When a 690 V, 160 A switch opens, an arc follows the tips of its moving blades. Plates in the blades' path must draw it in, split it and cool it, three at each break. Radii run from the rotor's axis, widths from the mid-plane of the rotor's disc.

- The blades reach radius 24 and fill widths 2.5 to 10.5. They sweep past the plates, which stand square to their path.
- The disc's face is at width 1, out to radius 27.3.
- Each plate stands in a slot of the plastic housing: 0.92 mm wide, 9.5 mm long between radii 18.2 and 27.8, and 3 mm deep, from width 12.5 to 15.5.
- It has to stay in without a further part, also after shocks and hot gas.
- Dry cabinet.
- 960,000 a year.

At nearly a million a year this has to be a flat blank that is simply pushed in. Steel is magnetic, so it pulls the arc towards itself, and three plates cut it into four. DC01 strip blanks cleanly. Nickel plating keeps rust off, where zinc would boil away in the arc.

The plate is an L. Its root, 9 mm long, stands in the slot and ends 1.1 mm beside the blades. Its finger, 2.7 mm wide, crosses 0.8 mm beyond their tips. So the arc meets steel on two sides, and the blades swing through the open corner.

At 1 mm the sheet is 0.08 mm thicker than the slot, which pinches it. Two barbs of 0.3 mm bite into the slot's ends. Should a plate still work loose, its finger meets the rotor's disc after 0.6 mm, with 2.4 mm of root left in the slot.

The part in CadQuery (millimetres):

```python
"""Arc plate."""

import cadquery as cq

PITCH = 35
WALL = 2
HALF = PITCH / 2
BLADE_R = 24
PLATE_T = 1
PLATE_IN = 18.5
PLATE_OUT = 27.5
PLATE_BARB = 0.3

root, leg, finger = HALF - WALL, 11.6, BLADE_R + 0.8
plate = (
    cq.Workplane("XY")
    .polyline([(1.6, PLATE_OUT), (1.6, finger), (leg - 1.5, finger), (leg, finger - 1.5), (leg, PLATE_IN), (root, PLATE_IN), (root, PLATE_OUT)])
    .close()
    .extrude(PLATE_T / 2, both=True)
)
for edge, way in ((PLATE_IN, -1), (PLATE_OUT, 1)):  # barbs
    barb = (
        cq.Workplane("XY")
        .polyline([(root, edge), (root - 1.2, edge + way * PLATE_BARB), (root - 2, edge + way * PLATE_BARB), (root - 2, edge)])
        .close()
        .extrude(PLATE_T / 2, both=True)
    )
    plate = plate.union(barb)

result = plate
```
